Front half of a clip-on dart launcher for a toy robot's arm; the seam contains the bore. Places are from the bore's axis and the mounting peg: "ahead" is toward the muzzle, "up" toward the trigger.

Between the two halves go:
- a dart with a 3.2 mm tail and a flat collar of 6.4 x 4, the 4 across the seam;
- its spring, 6.2 mm outside, held from 21.5 to 0.5 ahead, pushing with 4 N when cocked;
- a trigger slider centred 5.5 behind: a frame 7.2 wide and 3 thick that sinks 1.2 from its rest, lower edge 5 below the bore, with a tab of 3 x 7 coming out on top;
- the slider's spring, 3 mm outside, between 11 and 5 below;
- a muzzle with an 8.6 mm neck from 46 to 42.8 ahead, and on the neck two tabs, 3 across the seam, that reach 5.3 from the bore's axis: the upper from 44.3 to 43.2 ahead, the lower from 43.95 to 42.8.

The back half carries the 5 mm peg, which starts 12 below, and three 5 mm posts for 2.3 x 8 screws that end 2.8 past the seam: 2.4 down and 19 behind; 10.2 down and 15.3 ahead; 7.3 up and 41.5 ahead. 100,000 a year.

With all the works lying in the seam, ribs in a plain two-part moulding can hold them. The half is ABS with 1.4 mm walls, drawn straight away from the seam.

Three ribs serve the dart. The front one seats the spring but has a slot of 6.8 x 4.4 mm that passes the flat collar. The middle one guides the spring in a 6.6 mm bore. The rear one takes its thrust and lets only the tail through, by a 3.6 mm hole.

The trigger runs in a guide with 0.15 mm of play a side; the guide's foot stops it after 1.2 mm. A short rib seats its spring.

The end wall closes round the muzzle's neck with an 8.8 mm opening, and the tabs behind it keep the muzzle in. The peg belongs to the back half, so here it only needs a 5.3 mm notch.

Screw heads sit in 5 mm wells on this face, with 1.6 mm under each head.

Two places would be too thick for these walls if they were left solid: the dial for 3 mm, and 4 at its rim; the floor of the trigger's guide for 3.3 mm, and 4.2 under the ridge. Both would leave sinks on the face. So the dial is cored from inside, 9.5 mm across and 1.6 deep, which just fits between the middle and the rear rib; it leaves a face of 1.4 mm on a ring 1.7 thick. The guide's floor is cut back to the wall, 1.85 mm deeper, which leaves 1.4 mm, and 2.3 under the ridge. Only a 1 mm rib along its middle stays at the old height, to keep the slider's play.

The model, in CadQuery:

```python
"""Launcher front. Up is +x, ahead is -z; the seam is y = 0, and this half lies at y < 0."""

import math
import cadquery as cq

DRAFT, BOSS_DRAFT = 1.0, 0.6  # degrees
PLAY = 0.15  # a side, where mouldings nest or turn in each other
GROOVE = 0.6
FAR = 45  # clear of any shell, measured from its seam
SCREW_HOLE = 2.6
POST_D, SEAT_D, WELL_D = 5, 7.4, 5
SEAT_FLOOR, SPIGOT = 1.6, 1.2  # under the head; how far the post enters its seat
SOCKET_D = 5  # across the mounting peg
LAUNCHER = [(-9.8, 23), (6.5, 23.5), (8.5, 21.5), (8.5, -22), (8.3, -36), (11.2, -39), (11, -43.7), (7.4, -46), (-7, -45.5), (-7, -32.5), (-14.2, -23), (-16, -11.5), (-15.6, 19), (-14, 21.5)]
LAUNCHER_HALF, LAUNCHER_NOSE, LAUNCHER_STEP, LAUNCHER_BEVEL = 7, 5.6, -33, 1.3
LAUNCHER_FIN = [(-5.2, 22.5), (0.2, 30.8), (3.8, 27.8), (3.2, 22.5)]
LAUNCHER_HOUSING = [(4.5, 1.5), (10.3, 0.3), (11.4, -19.5), (8.8, -22.5), (3.5, -22), (0, -17), (0, -6)]
LAUNCHER_PLATES = [[(-8.5, 21), (-5.5, 21), (-5.5, 8), (-8.5, 8)], [(3.5, 20.5), (6.5, 20.5), (6.5, 5), (3.5, 7)], [(-14.3, 17), (-11, 14), (-11, 7), (-14.3, 7)],
                   [(-14.3, 5), (-11, 5), (-11, 0), (-14.5, -4)], [(-3.5, -14), (-1, -19), (2.5, -24), (2.5, -31.5), (-3.5, -31.5)], [(-12, -20), (-6, -20), (-6, -29), (-8, -29)]]
LAUNCHER_BARREL, LAUNCHER_RAIL, LAUNCHER_RAIL_PITCH = (12.6, -45.3), (9.3, -25), 2  # across and end of the barrel in the nose; top and first of four ribs
LAUNCHER_CHEVRONS = [[(-11.2, z), (-8.8, z + 1), (-6.6, z - 0.6)] for z in (-21.8, -23.8)]
LAUNCHER_RIDGE = [(-4.4, 15), (1.8, 15), (1.8, 3.2), (-4.4, 3.2)]
LAUNCHER_DIAL, LAUNCHER_DIAL_D = (-5.2, -5.5), 13
LAUNCHER_DIAL_CORE = (9.5, 7.2)  # across, between two of the dart's ribs; its end from the seam, 1.4 under the dial's face
LAUNCHER_SCREWS, LAUNCHER_MEET = [(-2.4, 19), (-10.2, -15.3), (7.3, -41.5)], 2.8
BORE_D, MUZZLE_SEAT = 6.4, -45.8
DART_PLAY = 0.2  # across, round a dart's collar: in the spring's guide, and at the narrow end of the muzzle
MUZZLE = [(4.3, 3), (4.3, -0.2), (5.9, -0.2), (5.9, -9), (6.5, -9.6), (6.5, -14.2), (6.1, -14.5), (6.4, -15), (5.2, -17.4), (3.2, -17.4)]  # (radius, z) from its seat
TRIGGER_Z = 5.5
TRIGGER_W = 7
TRIGGER_T = 3
TRIGGER_TRAVEL = 1.2
TRIGGER_FRAME = (-5, 7, -3.6, 3.6)
TRIGGER_RIB = 1  # along the middle of the guide's floor
DART_SPRING = dict(wire=0.45, outer=6.2, active_coils=8, free_length=24, fitted_length=21)  # a dart squeezes it by 12 more, which stores 0.03 J
DART_SPRING_Z, DART_SLOT = -21.5, (-3.4, 3.4, -2.2, 2.2)  # its front seat passes a dart's flat collar of 6.4 x 4
TRIGGER_SPRING = dict(wire=0.3, outer=3, active_coils=5, free_length=8, fitted_length=6)


def slope(degrees):
    return math.tan(math.radians(degrees))


def oblong(u0, u1, v0, v1):
    return [(u0, v0), (u1, v0), (u1, v1), (u0, v1)]


def mitre(a, b, c, by):
    """The corner b of the path a, b, c, moved to its left."""
    normals = [((p[1] - q[1]) / math.dist(p, q), (q[0] - p[0]) / math.dist(p, q)) for p, q in ((a, b), (b, c)) if p != q]
    (u0, v0), (u1, v1) = normals[0], normals[-1]
    k = by / (1 + u0 * u1 + v0 * v1)
    return b[0] + (u0 + u1) * k, b[1] + (v0 + v1) * k


def grown(points, by):
    area = sum(p[0] * q[1] - q[0] * p[1] for p, q in zip(points, points[1:] + points[:1]))
    return [mitre(*corner, -by if area > 0 else by) for corner in zip(points[-1:] + points, points, points[1:] + points[:1])]


def stripe(path, width=GROOVE):
    """The outline of a band along a path."""
    bends = list(zip(path[:1] + path, path, path[1:] + path[-1:]))
    return [mitre(*bend, width / 2) for bend in bends] + [mitre(*bend, -width / 2) for bend in reversed(bends)]


def ruled(*sections):
    """A loft with straight flanks through (height from the seam, outline) pairs."""
    wires = [cq.Wire.makePolygon([cq.Vector(x, -height, z) for x, z in points], close=True) for height, points in sections]
    return cq.Workplane(obj=cq.Solid.makeLoft(wires, True))


def prism(points, start, end, draft=0.0):
    """An (x, z) outline extruded outward from start to end, narrowing by the draft."""
    if draft:
        return ruled((start, points), (end, grown(points, -(end - start) * slope(draft))))
    return cq.Workplane("XZ", origin=(0, -start, 0)).polyline(points).close().extrude(end - start)


def rod(d, at, start, end, draft=0.0):
    """A round of diameter d at start, running outward from the seam and narrowing by the draft."""
    origin, length = (at[0], -start, at[1]), end - start
    if draft:
        cone = cq.Solid.makeCone(d / 2, d / 2 - length * slope(draft), length)
        return cq.Workplane(obj=cone.moved(cq.Plane.named("XZ", origin).location))
    return cq.Workplane("XZ", origin=origin).circle(d / 2).extrude(length)


def bore(d, start=-FAR, end=FAR):
    """A round along the launcher's bore."""
    return cq.Workplane("XY", origin=(0, 0, start)).circle(d / 2).extrude(end - start)


def screw_seat(at, meet):
    """The boss under a screw's head, with a socket that locates the post."""
    rim = meet - SPIGOT
    return (
        rod(SEAT_D, at, rim, FAR, -BOSS_DRAFT)
        .cut(rod(POST_D + PLAY, at, rim, meet))
        .cut(rod(SCREW_HOLE, at, meet, meet + 2 * SEAT_FLOOR))
    )


def screw_well(at, meet):
    return rod(WELL_D, at, meet + SEAT_FLOOR, FAR, -BOSS_DRAFT)


def bevelled(points, height, bevel, grow=0.0):
    """A slab from the seam outward, with a bevel round its face; a room (grow < 0) reaches past the seam."""
    outline, top = grown(points, grow), height + grow
    return ruled(
        (-1 if grow < 0 else 0, outline),
        (top - bevel, grown(outline, -(top - bevel) * slope(DRAFT))),
        (top, grown(outline, -bevel * 0.6)),
    )


def launcher_body(grow=0.0):
    nose = prism(oblong(-20, 20, -60, LAUNCHER_STEP - grow), LAUNCHER_NOSE + grow, FAR, -10)
    return (
        bevelled(LAUNCHER, LAUNCHER_HALF, LAUNCHER_BEVEL if grow >= 0 else 0.5, grow)
        .cut(nose)
        .union(bevelled(LAUNCHER_HOUSING, LAUNCHER_HALF + 1.4, 2 if grow >= 0 else 0.8, grow))
    )


def rib(x0, x1, z0, z1, start=0):
    return prism(oblong(x0, x1, z0, z1), start, FAR, -BOSS_DRAFT)


spring_end, foot, slot = DART_SPRING_Z + DART_SPRING["fitted_length"], TRIGGER_FRAME[0] - TRIGGER_TRAVEL, TRIGGER_T / 2 + PLAY
seat = TRIGGER_FRAME[0] - TRIGGER_SPRING["fitted_length"]
floor = TRIGGER_FRAME[3] + PLAY
guide = rib(foot - 1.2, 3, TRIGGER_Z - slot - 1.2, TRIGGER_Z + slot + 1.2, 2).cut(prism(oblong(foot, 5, TRIGGER_Z - slot, TRIGGER_Z + slot), 0, floor))
for z in (TRIGGER_Z - slot, TRIGGER_Z + TRIGGER_RIB / 2):  # down to the wall, beside the rib
    guide = guide.cut(prism(oblong(foot, 5, z, z + slot - TRIGGER_RIB / 2), floor, LAUNCHER_HALF, BOSS_DRAFT))
dart_slot = cq.Workplane("XY").polyline(oblong(*DART_SLOT)).close().extrude(FAR, both=True)

inside = [screw_seat(at, LAUNCHER_MEET) for at in LAUNCHER_SCREWS]
inside += [
    rib(-6, 6, DART_SPRING_Z - 1.4, DART_SPRING_Z).cut(dart_slot),
    rib(-6, 6, spring_end, spring_end + 1.2).cut(bore(3.6)),
    rib(-6, 6, -11.6, -10.4).cut(bore(BORE_D + DART_PLAY)),  # the dart spring's seats and guide
    rib(seat - 1.3, seat, TRIGGER_Z - 2.5, TRIGGER_Z + 2.5),  # the trigger spring's seat
    guide,
]
room = launcher_body(-1.4)
for feature in inside:
    room = room.cut(feature)

half = launcher_body().union(prism(LAUNCHER_FIN, 0, 2, 10))
for plate in LAUNCHER_PLATES:
    half = half.union(prism(plate, LAUNCHER_HALF - 1, LAUNCHER_HALF + 0.7, 12))

dial = [(0, 6), (LAUNCHER_DIAL_D / 2, 6), (LAUNCHER_DIAL_D / 2 - 0.3, 9), (5.3, 9.6), (4.3, 9.6), (3.9, 8.6), (0, 8.6)]  # (radius, height)
half = half.union(
    cq.Workplane("XY", origin=(LAUNCHER_DIAL[0], 0, LAUNCHER_DIAL[1]))
    .polyline([(-r, -height) for r, height in dial])
    .close()
    .revolve(360, (0, 0, 0), (0, 1, 0))
)

for z in (-24, -26, -28, -30):  # cooling slits
    half = half.cut(prism(stripe([(3.4, z), (6.6, z - 1.4)], 0.9), LAUNCHER_HALF - 0.4, FAR))
for z in (1.6, 3.2, 4.8, 6.4):
    half = half.cut(prism(oblong(-9, -5, z, z + 0.8), LAUNCHER_HALF - 0.4, FAR))
for line in LAUNCHER_CHEVRONS:
    half = half.cut(prism(stripe(line), LAUNCHER_HALF + 0.3, FAR))

half = half.union(prism(LAUNCHER_RIDGE, LAUNCHER_HALF - 0.2, LAUNCHER_HALF + 0.9, 55))
half = half.union(
    bore(LAUNCHER_BARREL[0], LAUNCHER_STEP + 1, LAUNCHER_BARREL[1])
    .intersect(prism(oblong(-9, 9, -60, 0), LAUNCHER_NOSE - 0.5, FAR))
)
for k in range(4):
    z = LAUNCHER_RAIL[1] - k * LAUNCHER_RAIL_PITCH
    half = half.union(prism(oblong(7.5, LAUNCHER_RAIL[0], z - 1.1, z), 0, 3.5, DRAFT))
for z in (-37, -41.5):
    half = half.union(rod(2.6, (-4.3, z), LAUNCHER_NOSE - 1, LAUNCHER_NOSE + 0.5, 15))
half = half.union(rod(SEAT_D - 0.2, LAUNCHER_SCREWS[-1], LAUNCHER_NOSE - 0.5, LAUNCHER_HALF, 5))

half = half.cut(room)
half = half.cut(rod(LAUNCHER_DIAL_CORE[0], LAUNCHER_DIAL, LAUNCHER_HALF - 1.5, LAUNCHER_DIAL_CORE[1], BOSS_DRAFT))  # cores the dial

# the notch for the mounting peg
half = half.cut(cq.Workplane("YZ", origin=(-12, 0, 0)).circle((SOCKET_D + 0.3) / 2).extrude(12 - FAR))

# the openings for the trigger and the muzzle
half = half.cut(
    cq.Workplane("YZ", origin=(5, 0, TRIGGER_Z))
    .rect(TRIGGER_T + 2 * PLAY, TRIGGER_W + 2 * PLAY)
    .extrude(15)
)
half = half.cut(bore(2 * MUZZLE[0][0] + 0.2, MUZZLE_SEAT - FAR, MUZZLE_SEAT + MUZZLE[0][1] + 0.2))

for at in LAUNCHER_SCREWS:
    half = half.cut(screw_well(at, LAUNCHER_MEET))

# The foremost screw runs partly in the wall.
half = half.cut(rod(POST_D + PLAY, LAUNCHER_SCREWS[-1], -1, LAUNCHER_MEET, BOSS_DRAFT))
half = half.cut(rod(SCREW_HOLE, LAUNCHER_SCREWS[-1], LAUNCHER_MEET, LAUNCHER_HALF))

result = half
```
